A 35 kg server on two slides may be pulled to its open end at 0.3 m/s. Each slide needs a soft stop that takes its half of that energy, 0.79 J, time after time.

- It lies in a flat chamber between two steel webs 1.4 mm apart.
- The chamber is 28 mm long and 20 mm wide. Its rear wall is a 15 mm wide lance and its front wall a moving steel bar.
- The bar may come in by 8 mm at most.
- The peak force should stay near 300 N.
- It is laid in loose at assembly, either way round, and must not fall out of line.
- Grease, dust and room temperature; 120,000 a year.

A coil spring will not fit in 1.4 mm, so the stop is a flat pad of moulded TPU, 1.2 mm thick and 28 mm long, which fills the chamber's length. TPU damps the blow and stands grease.

Rubber-like material changes shape but hardly changes volume, so it needs somewhere to go. The ends are 19.6 mm wide and keep the pad centred in the 20 mm chamber, while the waist is 15 mm. The pad's volume is about 448 mm² × 1.2 = 537 mm³. With the bar 8 mm in, the chamber still holds 20 × 20 × 1.4 = 560 mm³, so the pad does not lock solid within its travel.

By estimate it gives about 5.4 mm, an average of 0.79 J / 5.4 mm = about 146 N. The peak is to be tested. Both ends are alike, so it cannot be laid in wrongly.

CAD program (CadQuery, mm):

```python
"""Buffer."""

import cadquery as cq

BUFFER_L = 28
BUFFER_W = 15
BUFFER_ROOM = 20
BUFFER_T = 1.2

end, waist = BUFFER_ROOM / 2 - 0.2, BUFFER_W / 2
corners = [
    (0, end),
    (2, end),
    (4, waist),
    (BUFFER_L - 4, waist),
    (BUFFER_L - 2, end),
    (BUFFER_L, end),
]

result = (
    cq.Workplane("XY")
    .polyline(corners + [(x, -y) for x, y in reversed(corners)])
    .close()
    .extrude(BUFFER_T)
    .edges("|Z")
    .filter(lambda e: abs(e.Center().y) > end - 0.1)
    .fillet(0.8)
    .edges("|Z")
    .filter(lambda e: abs(e.Center().y) < waist + 0.1)
    .fillet(2)
)
```
